A facade cleaning robot carries a flat water tank on each side of its chassis. This part joins one tank to the chassis side plate.

Datum: the side plate's outer face, at the tank's mid-height, in the plane of the tank's glass-side face.
- The tank seats on the part with that face. Two M6 screws enter its studs 37 mm out from the side plate, 110 mm above and below the middle.
- The tank's body starts 5 mm out from the side plate and lies wholly on the side away from the glass.
- The side plate has two M5 threads, 32 mm from the datum plane toward the glass, 80 mm above and below the middle.
- A full tank weighs 45 N, with its centre 93 mm out. Allow for jolts of three times that, square to the glass.
- Outdoor and wet. The same part should serve left and right. 80 a year.

The two faces to join are square to each other, so a length of standard angle does the job with no bending or welding. I saw 50 × 50 × 3 mm angle in 6063-T6 to 260 mm and drill it in a jig; bare 6063 stands the wet.

One leg carries the tank. The other lies on the side plate and points toward the glass, so it stays out of the 5 mm gap beside the tank. Its M5 screws can then be reached with the tank in place.

The worst load is a jolt square to the glass: 135 N at 90 mm from the heel is 12.2 N m. Over 260 mm of 3 mm leg that gives about 31 MPa, which is low for this alloy. The length leaves 20 mm beyond each M6 hole, and the 50 mm leg leaves 13 mm outside their centres. The holes lie evenly about the middle, so the part turns end for end to fit the other side.

The model, in OpenSCAD:

```openscad
// Tank bracket.

$fn = 96;

SHEET = 3.04;
CLEAR_5 = 5.5;
CLEAR_6 = 6.6;
SIDE_X = 76;
SIDE_OUT = SIDE_X + SHEET;
TANK_D = 300;
TANK_STUDS = [[116, -110], [116, 110]];
ANGLE = 50;
ANGLE_T = 3;
ANGLE_L = 260;
ANGLE_BOLT = [268, 80];
eps = 0.1;

module hole(d) {
    translate([0, 0, -eps])
        cylinder(d = d, h = ANGLE_T + 2 * eps);
}

module bracket() {
    difference() {
        linear_extrude(height = ANGLE_L, center = true)
            polygon([
                [0, 0], [ANGLE, 0], [ANGLE, ANGLE_T],
                [ANGLE_T, ANGLE_T], [ANGLE_T, ANGLE], [0, ANGLE]
            ]);

        // tank studs
        for (p = TANK_STUDS)
            translate([p[0] - SIDE_OUT, 0, p[1]])
                rotate([-90, 0, 0])
                    hole(CLEAR_6);

        // angle bolts
        for (s = [-1, 1])
            translate([0, TANK_D - ANGLE_BOLT[0], s * ANGLE_BOLT[1]])
                rotate([0, 90, 0])
                    hole(CLEAR_5);
    }
}

bracket();
```
